The body of a 2.2 kW foot-mounted motor, 20,000 a year, grips a steel stator core 140.08 mm across and sheds 660 W to air blown forward along it, in dusty, splashed workshops. Measured from its front end face and the shaft axis, the core goes in from the rear and fills 44 to 164 mm; bearing shields with 142 mm js6 spigots, 4 mm long, close both ends, 184 mm apart, true to the core within 0.04 mm, each with M6 screws 66 mm sideways and 43 mm above and below; a terminal box sits 84 mm above the axis from 0 to 80 mm, with M5 screws 27 mm either side at 10 and 70 mm, one side also at 54 mm for earth, and leads at 13 mm. Name plates need four 3.5 mm holes, 2 mm deep, in the shell at 22, 34.5, 142.5 and 155 mm, 43° above level on the side away from the earth screw. M8 bolts hold it 90 mm below the axis, at 21 and 146 mm, 70 mm either side, against 25 N·m and 600 N of belt pull.

The frame must keep hold of a hot steel core and keep three bores in line. I choose grey iron, which expands almost as steel does, so the press fit survives heat. At its tightest, 0.08 mm on 140 mm, the hoop stress is 0.08 / 140 x 110,000 = 63 MPa, which the 5 mm wall can carry.

It is sand-cast, parted on the upright middle plane. The side fins stand along the draw; those above and below would lock in the sand and need cores. Fins taper from about 4.5 mm at the shell to 3.4 mm, at 17 mm pitch, and run lengthwise with the air.

The seat ends in a step at 44 mm, which stops the core as it is pressed in from the rear. Registers of 142 mm at both ends are wider than the seat, so the core passes the rear one freely. Eight lugs take the shield screws outside the bore. The pedestal is hollow between its rim and screw bosses, with a window for the leads.

The part in FreeCAD (millimetres):

```python
"""Frame. X runs to the rear along the shaft axis, and Z up. x = 0 is on the front shield's outer face,
so the frame's front end face, from which the brief measures, is at x = 33."""

import math

import FreeCAD as App
import Part
from FreeCAD import Vector

AXIS_H, FOOT_A, FOOT_B, FOOT_C, FOOT_K = 90, 140, 125, 56, 10
SHOULDER_X = -2  # the shoulder stands proud, so that a pulley runs clear of the shield
FOOT_X = SHOULDER_X + FOOT_C
FOOT_HOLES = [(x, y) for x in (FOOT_X, FOOT_X + FOOT_B) for y in (FOOT_A / 2, -FOOT_A / 2)]
FRAME_X0, FRAME_X1, SHELL_R, DRAFT = 33, 217, 75, 1.5
FIN_R, FIN_TIP, FIN_ROOT, FIN_PITCH, FIN_RAMP, SHORT_FIN_X1 = 85, 3.4, 5, 17, 15, 190
FOOT_END, FOOT_Y, FOOT_T, SOLE_Y = 12.5, 86, 12, 55
FOOT_X0, FOOT_X1 = FOOT_X - FOOT_END, FOOT_X + FOOT_B + FOOT_END  # 150 long, to go in the vise
LUG_T, FRONT_LUG, REAR_LUG, SCREW_Y, SCREW_Z = 12, 35, 201, 66, 43
PAD_X1, PAD_Y, PAD_Z, PAD_RIM = 113, 37, 84, 6
PLATE_HOLES, PLATE_ANGLE = (55, 67.5, 175.5, 188), 137
SHIELD_SCREWS = [(y, z) for y in (SCREW_Y, -SCREW_Y) for z in (SCREW_Z, -SCREW_Z)]
CAST_BORE = 136
SPIGOT_D = 142
SPIGOT_L = 4
BOX_SCREWS = [(x, y) for x in (FRAME_X0 + 10, PAD_X1 - 10) for y in (27, -27)]
EARTH, PAD_TAP, LEAD_X, LEAD_L, LEAD_W = (87, 27), 12, 46, 14, 34
WING_Y = 74
WING_Z = 49
CORE_X = 77
STATOR_D = 140

ORIGIN, X_AXIS, Y_AXIS, Z_AXIS = Vector(0, 0, 0), Vector(1, 0, 0), Vector(0, 1, 0), Vector(0, 0, 1)


def lean(depth, angle=DRAFT):
    return depth * math.tan(math.radians(angle))


def across(x):
    """The plane at x, with its own x along Y and its y along Z."""
    return App.Placement(Vector(x, 0, 0), App.Rotation(Vector(1, 1, 1), 120))


def level(z):
    return App.Placement(Vector(0, 0, z), App.Rotation())


def radial(x, r, angle):
    """A place on a cylinder about X, with its z pointing outward."""
    return App.Placement(ORIGIN, App.Rotation(X_AXIS, angle - 90)) * App.Placement(Vector(x, 0, r), App.Rotation())


def both_sides(points):
    """The points and their mirror images in the first axis."""
    return points + [(p[0], -p[1], *p[2:]) for p in reversed(points)]


def rectangle(x, y, length, width, *radius):
    """The corners of a rectangle about (x, y)."""
    return [(x + i * length / 2, y + j * width / 2, *radius) for i, j in ((-1, -1), (1, -1), (1, 1), (-1, 1))]


def corner(a, p, b, r):
    """The start, middle and end of the arc that rounds the corner p between a and b."""
    u, w = (a - p).normalize(), (b - p).normalize()
    half = u.getAngle(w) / 2
    reach = r / math.tan(half)
    return p + u * reach, p + (u + w).normalize() * (r / math.sin(half) - r), p + w * reach


def joined(stops):
    """A face bounded by points (p,) and arcs (start, middle, end), with straight lines between them."""
    edges = []
    for last, stop in zip([stops[-1]] + stops, stops):
        if last[-1].distanceToPoint(stop[0]) > 1e-6:
            edges.append(Part.LineSegment(last[-1], stop[0]).toShape())
        if len(stop) == 3:
            edges.append(Part.Arc(*stop).toShape())
    return Part.Face(Part.Wire(edges))


def outline(points):
    """A polygon; a third number rounds that corner."""
    spots = [Vector(p[0], p[1], 0) for p in points]
    stops = []
    for i, p in enumerate(points):
        if len(p) > 2:
            stops.append(corner(spots[i - 1], spots[i], spots[(i + 1) % len(spots)], p[2]))
        else:
            stops.append((spots[i],))
    return joined(stops)


def prism(points, plane, amount):
    """An outline drawn out from a plane."""
    face = outline(points)
    face.Placement = plane
    return face.extrude(plane.Rotation.multVec(Vector(0, 0, amount)))


def turned(points, axis=X_AXIS):
    """A body of revolution from (x, r) points, or from (r, z) points about Z."""
    face = outline(points)
    face.Placement = App.Placement(ORIGIN, App.Rotation(X_AXIS, 90))
    return face.revolve(ORIGIN, axis, 360)


def drilled(d, depth, tap=0, tap_depth=0):
    """The room of a blind hole that goes down from z = 0."""
    mouth = [(tap / 2, 1), (tap / 2, -tap_depth), (d / 2, -tap_depth)] if tap else [(d / 2, 1)]
    return turned([(0, 1), *mouth, (d / 2, -depth), (0, -depth - 0.3 * d)], Z_AXIS)


def flare(a, b, hand, r=2.5):
    """The arc from the shell into the flank a-b of a fin; hand is 1 for its low side, -1 for its high side."""
    along = (b - a).normalize()
    out = along.cross(Vector(0, 0, hand))
    q = a + out * r
    s = q.dot(along)
    centre = q + along * (math.sqrt(s**2 - q.dot(q) + (SHELL_R + r)**2) - s)
    middle = centre - (out + centre * (1 / (SHELL_R + r))).normalize() * r
    return centre * (SHELL_R / (SHELL_R + r)), middle, centre - out * r


def fin(side, v):
    """The arcs of one fin's section, counter-clockwise from shell to shell."""
    root, tip = math.sqrt(SHELL_R**2 - v**2) - 4, min(math.sqrt(FIN_R**2 - v**2), PAD_Z - 0.5)
    a, b = Vector(root, v - FIN_ROOT / 2, 0), Vector(tip, v - FIN_TIP / 2, 0)
    c, d = Vector(tip, v + FIN_TIP / 2, 0), Vector(root, v + FIN_ROOT / 2, 0)
    arcs = [flare(a, b, 1), corner(a, b, c, 1.5), corner(b, c, d, 1.5), flare(d, c, -1)[::-1]]
    turn = App.Rotation(Z_AXIS, side)
    return [tuple(turn.multVec(p) for p in arc) for arc in arcs]


def finned(fins, x0, x1, rear_ramp=FIN_RAMP):
    """The shell from x0 to x1 with fins (side, offset) that ramp down at both ends."""
    fins = sorted(fins, key=lambda f: f[0] + math.degrees(math.asin(f[1] / SHELL_R)))
    sections = [fin(side, v) for side, v in fins]
    stops = []
    for section, following in zip(sections, sections[1:] + sections[:1]):
        start, end = section[-1][-1], following[0][0]
        stops += section + [(start, (start + end).normalize() * SHELL_R, end)]
    face = joined(stops)
    face.Placement = across(x0)
    ramps = turned([(x0, 0), (x0, SHELL_R - 0.3), (x0 + FIN_RAMP, FIN_R + 2), (x1 - rear_ramp, FIN_R + 2), (x1, SHELL_R - 0.3), (x1, 0)])
    return face.extrude(Vector(x1 - x0, 0, 0)).common(ramps)


def frame_body():
    """The frame before it is bored and drilled."""
    inner, outer = [FIN_PITCH * k for k in (-1.5, -0.5, 0.5, 1.5)], 2.5 * FIN_PITCH
    top = FOOT_T - AXIS_H
    foot = prism([(SOLE_Y, -AXIS_H), (FOOT_Y, -AXIS_H), (FOOT_Y, top - 0.3, 1.5), (59.5, top + 0.4, 3), (52.5, -59, 6), (54.5, -50), (40, -55), (44, -68, 3)],
                 across(FOOT_X0 - 2), FOOT_X1 - FOOT_X0 + 4)
    foot = foot.common(prism([(FOOT_X0 - lean(50), 35), (FOOT_X1 + lean(50), 35), (FOOT_X1, FOOT_Y + 0.5, 3), (FOOT_X0, FOOT_Y + 0.5, 3)],
                             level(0), -AXIS_H - 1))
    foot = foot.cut([prism([(62, -AXIS_H - 1), (84, -AXIS_H - 1), (80, 3 - AXIS_H, 3), (70, 3 - AXIS_H, 6)], across(x - 5), 10)
                     for x in (FOOT_X0, FOOT_X1)])

    body = finned([(side, v) for side in (0, 90, 180, 270) for v in inner] + [(90, outer), (90, -outer)], FRAME_X0, FRAME_X1)
    short_fins = finned([(side, v) for side in (0, 180) for v in (outer, -outer)], FRONT_LUG + LUG_T - 2, SHORT_FIN_X1, 7)
    body = body.fuse(short_fins).removeSplitter()
    body = body.fuse([foot, foot.mirror(ORIGIN, Y_AXIS)]).removeSplitter()
    for x, shape in ((FRONT_LUG, [(55, 26), (WING_Y, 26.5, 2), (WING_Y, WING_Z + 1, 2), (50, WING_Z + 1.6)]),
                     (REAR_LUG, [(62, 31), (78, 35, 2), (69, 51, 2), (50, 51.5)])):
        lug = prism(shape, across(x - 1), LUG_T + 2)
        lug = lug.common(prism([(x - lean(21), 45), (x + LUG_T + lean(21), 45), (x + LUG_T - lean(14), 80), (x + lean(14), 80)], level(0), 60))
        lugs = [one for half in (lug, lug.mirror(ORIGIN, Z_AXIS)) for one in (half, half.mirror(ORIGIN, Y_AXIS))]
        body = body.fuse(lugs).removeSplitter()
    pad = prism(both_sides([(FRAME_X0, PAD_Y), (PAD_X1, PAD_Y, 3)]), level(PAD_Z), -30)
    body = body.fuse(pad).removeSplitter()
    return body.cut(pedestal_room()).removeSplitter()


def pedestal_room():
    """The pocket between the pedestal's rim and bosses, and the window for the leads."""
    top = level(PAD_Z + 5)
    room = prism(rectangle((FRAME_X0 + PAD_X1) / 2, 0, PAD_X1 - FRAME_X0 - 2 * PAD_RIM, 2 * (PAD_Y - PAD_RIM)), top, -30)
    bosses = [prism(rectangle(x, y, 17, 14, 4), top, -30) for x, y in BOX_SCREWS + [EARTH]]
    shell = Part.makeCylinder(SHELL_R + 0.5, PAD_X1 - FRAME_X0, Vector(PAD_X1, 0, 0), Vector(-1, 0, 0))
    window = prism(rectangle(LEAD_X + 0.5, 0, LEAD_L, LEAD_W, 4), top, -28)
    return room.cut(bosses).cut(shell).fuse(window).removeSplitter()


def frame_bore():
    r, seat, spigot = CAST_BORE / 2, STATOR_D / 2, SPIGOT_D / 2
    return [(FRAME_X0, spigot + 0.5), (FRAME_X0 + 0.5, spigot), (FRAME_X0 + SPIGOT_L + 1, spigot), (FRAME_X0 + SPIGOT_L + 1, r), (CORE_X, r), (CORE_X, seat),
            (FRAME_X1 - SPIGOT_L - 3, seat), (FRAME_X1 - SPIGOT_L - 1, spigot), (FRAME_X1 - 0.5, spigot), (FRAME_X1, spigot + 0.5)]


def lug_holes():
    return [App.Placement(Vector(x, y, z), App.Rotation(Y_AXIS, turn))
            for x, turn in ((FRONT_LUG, -90), (REAR_LUG + LUG_T, 90)) for y, z in SHIELD_SCREWS]


frame = frame_body()
frame = frame.cut([Part.makeCylinder(FOOT_K / 2, 2 * FOOT_T + 2, Vector(x, y, -AXIS_H - 1)) for x, y in FOOT_HOLES])
frame = frame.cut(turned([(FRAME_X0, 0), *frame_bore(), (FRAME_X1, 0)]))
frame = frame.cut([
    *[drilled(5, LUG_T + 4, 6, LUG_T + 2.5).transformed(at.toMatrix()) for at in lug_holes()],
    *[drilled(4.2, PAD_TAP + 2, 5, PAD_TAP).translated(Vector(x, y, PAD_Z)) for x, y in BOX_SCREWS + [EARTH]],
    *[drilled(3.5, 2).transformed(radial(x, SHELL_R, PLATE_ANGLE).toMatrix()) for x in PLATE_HOLES]])

result = frame.removeSplitter()
Part.show(result)
```
